Background: two flat links, one on each side of a prosthetic finger, bend its end segment. One pin connects them to the segment's aluminium core plate, which turns on it.

Requirements:
- Core plate: 3.04 mm thick, in the middle of the finger; its hole can be made to suit the pin.
- Links: 0.91 mm thick, inner faces 6 mm apart, with 1.98 mm holes. They must sit fast and square on the pin.
- The pin's axis is 3.97 mm from the middle joint. Fixed plates beside the core plate end there in a 2.55 mm radius, which the pin must clear.
- Width inside the finger's shell: 8.6 mm.
- Load: a knock on the fingertip pulls each link with 400 N.
- 240 a year.

Bending decides this pin. Each link pulls 3.46 mm from the middle, while the core plate supports only the central 3 mm. The moment there is 400 × (3.46 − 0.76) = 1,080 N mm. On a plain 2 mm pin that would be nearly 1,400 MPa. At 2.5 mm it is 700 MPa, which quenched and tempered 42CrMo4 can take. The fixed plates would allow 2.8 mm at most, so 2.5 mm also keeps 0.17 mm of clearance.

The ends are turned down to 2 mm for the links. That leaves shoulders exactly 6 mm apart, and the links are pressed home against them. They sit square without any measuring, and the core plate stays free to turn between them.

The pin is 8.12 mm long, so each end stands only 0.15 mm past its link and stays clear of the shell. It is turned alike from both ends and blackened.

CAD program (build123d, mm):

```python
"""Link pin."""

from math import acos, sin, tan
from build123d import *

ADD = Mode.ADD
PIN_D = 2
LINK_T = 0.91
LINK_Y = 3
LINK_PIN_D = 2.5


def outline(corners):
    """A closed sketch through (u, v) or (u, v, corner radius)."""
    runs = []
    for before, corner, after in zip(corners[-1:] + corners[:-1], corners, corners[1:] + corners[:1]):
        at = Vector(corner[:2])
        if len(corner) == 2:
            runs.append([at])
            continue
        a, b = ((Vector(p[:2]) - at).normalized() for p in (before, after))
        half, r = acos(a.dot(b)) / 2, corner[2]
        runs.append([at + a * (r / tan(half)), at + (a + b).normalized() * (r / sin(half) - r), at + b * (r / tan(half))])
    with BuildSketch() as sketch:
        with BuildLine():
            for run, following in zip(runs, runs[1:] + runs[:1]):
                if len(run) == 3:
                    ThreePointArc(*run)
                Line(run[-1], following[0])
        make_face()
    return sketch.sketch.face()


def turn(profile, mode=ADD):
    """Revolves (radius, z) corners about z."""
    revolve(Plane.XZ * outline(profile), Axis.Z, mode=mode)


def stepped_pin(half):
    """A pin that is alike at both ends, from the (radius, z) corners of its upper half."""
    half = [*half, (0, half[-1][1])]
    with BuildPart() as pin:
        turn([(r, -z) for r, z in half[::-1]] + half)
    return pin.part


r, end = PIN_D / 2, LINK_Y + LINK_T + 0.15

result = stepped_pin([(LINK_PIN_D / 2, LINK_Y), (r, LINK_Y), (r, end - 0.15), (r - 0.15, end)])
```
